A small mast on a quadcopter's roof folds down for transport, and this is the piece at its foot. With the hinge as datum and z up the mast, a 2 mm pin holds it in a fixed post of 8 mm diameter, which ends at z 3 and has a slot 3.1 mm wide with its floor at z −4; the mast swings 90°. A locking collar with an M8 × 1 thread covers the joint and reaches up to z 10.3, and must screw up by 11 mm to free it. The mast is a 5 mm carbon rod that carries 45 g at z 190, shaken at up to 3 g, near a compass that tolerates no magnetic metal. The yearly need is 200.

Nearly everything here is round, so I turn it from 6061-T6, which doesn't disturb the compass, then mill two flats and cross-drill the pin hole.

The tongue is 3 mm thick for the 3.1 mm slot. It is 5.5 mm wide and ends 2.5 mm below the pin, so its corner swings on 3.7 mm and clears the slot's floor at 4 mm. The full diameter starts at z 5.3, because the post's top corner is √(4² + 3²) = 5 mm from the hinge and has to pass.

Above that runs the M8 × 1 thread, up to z 22. The raised collar's top comes to 21.3 mm and so stays on the thread. The rod is glued 12 mm deep in a 5.1 mm bore. About 0.8 mm of wall is left under the thread; at the collar's edge 0.24 N m gives about 11.5 MPa.

The model, in build123d:

```python
"""Mast heel. About its pivot; threaded M8 x 1 for the collar."""

from build123d import *

MAST_D = 5
MAST_POST_D = 8
MAST_PIN_D = 2
HEEL_TONGUE, HEEL_BELOW, HEEL_SHOULDER, HEEL_TOP, HEEL_SEAT = 3, 2.5, 5.3, 22, 12  # the tongue's thickness, three distances from the pivot, and the rod's depth from the top
BELOW = (Align.CENTER, Align.CENTER, Align.MAX)
ABOVE = (Align.CENTER, Align.CENTER, Align.MIN)


def outline(*corners, mode=Mode.ADD):
    """Adds a closed outline to the sketch; a corner is (x, y) or (x, y, radius)."""
    with BuildSketch() as flat:
        with BuildLine():
            radii = [corner[2] if len(corner) > 2 else 0 for corner in corners]
            if any(radii):
                FilletPolyline([corner[:2] for corner in corners], radius=radii, close=True)
            else:
                Polyline([corner[:2] for corner in corners], close=True)
        make_face()
    add([face if face.normal_at().Z > 0 else -face for face in flat.faces()], mode=mode)


def drill(at, way, diameter, depth, lead_in=0):
    """A flat-bottomed hole from a point along a direction."""
    with Locations(Plane(origin=at, z_dir=way)):
        Cylinder(diameter / 2, depth, align=ABOVE, mode=Mode.SUBTRACT)
        if lead_in:
            Cone(diameter / 2 + lead_in, diameter / 2, lead_in, align=ABOVE, mode=Mode.SUBTRACT)


def turned(*profile):
    """Revolves a profile of (radius, z) corners about z."""
    with BuildSketch(Plane.XZ) as section:
        outline(*profile)
    revolve(section.sketch, Axis.Z)


HEEL_TONGUE_D = 5.5
HEEL_OUTSIDE = ((HEEL_TONGUE_D / 2, -HEEL_BELOW), (HEEL_TONGUE_D / 2, HEEL_SHOULDER), (MAST_POST_D / 2 - 0.6, HEEL_SHOULDER), (MAST_POST_D / 2, HEEL_SHOULDER + 0.6), (MAST_POST_D / 2, HEEL_TOP - 0.6), (MAST_POST_D / 2 - 0.6, HEEL_TOP))

with BuildPart() as heel:
    turned((0, -HEEL_BELOW), *HEEL_OUTSIDE, (0, HEEL_TOP))
    with Locations(*((x * (HEEL_TONGUE + MAST_POST_D) / 2, 0, HEEL_SHOULDER) for x in (-1, 1))):
        Box(MAST_POST_D, MAST_POST_D, HEEL_TOP, align=BELOW, mode=Mode.SUBTRACT)
    drill((-MAST_POST_D, 0, 0), (1, 0, 0), MAST_PIN_D + 0.1, 2 * MAST_POST_D)
    drill((0, 0, HEEL_TOP), (0, 0, -1), MAST_D + 0.1, HEEL_SEAT)

result = heel.part
```
